Through the middle of a low-voltage bushing runs this conductor, which takes 104 A from a lead in the oil to the terminal outside and also clamps the bushing's porcelains to the transformer's cover. Heights are from the cover's top: the terminal cap's underside is at 118.4, with an M12 thread 17 deep, the porcelains' bore is 14, and their lower end is at -23.5, where a 2.5 mm washer, a 6 mm nut, a 3 mm cable lug, a 3 mm spring washer and a 10.8 mm nut follow, all for M12. The porcelains may come out 3% long or short, and a cable pull of 1,000 N at 238 tries to tip the bushing over the edge of its base, 28.5 from the axis; the yearly number is 500.

One rod has to be both conductor and tie bolt. Brass C360 does both, and doesn't rust at the damp upper end. The stem is 12 mm bar cut to length, chamfered 1.2 at the ends and threaded M12 at both.

It is 187.9 long. The upper end goes 14 into the cap, more than one diameter, and stays 3 short of the end of the thread, so the cap tightens on its gasket and not on the rod. The lower end runs 32 past the porcelain. Washers, lug and nuts take 25.3 of that, and the other 6.7 covers the 4 mm by which about 140 mm of porcelain may stray.

To keep the base down, the stem must pull with 1,000 x 238 / 28.5 = 8.4 kN. On the thread's 84 mm² that is 99 MPa, to be proved by a pull test. The current is no burden: 104 A over the same 84 mm² is 1.2 A/mm².

The model, in build123d:

```python
"""Small stem."""

from build123d import *

COVER_T = 6
SEAL_T = 2.4
STEM_D = 12
STEM_IN_CAP = 14
STEM_PAST = 32
INNER_H = 16
CUSHION_T = 1.5
LV_H = 116
SMALL_TAIL = COVER_T + CUSHION_T + INNER_H
ON_BASE = (Align.CENTER, Align.CENTER, Align.MIN)


def lift(z):
    return Pos(0, 0, z)


top = LV_H
tail = SMALL_TAIL
past = STEM_PAST

z0, z1 = -tail - past, top + SEAL_T + STEM_IN_CAP
with BuildPart() as part:
    with Locations(lift(z0)):
        Cylinder(STEM_D / 2, z1 - z0, align=ON_BASE)
    chamfer(part.edges().filter_by(GeomType.CIRCLE), 1.2)

result = part.part
```
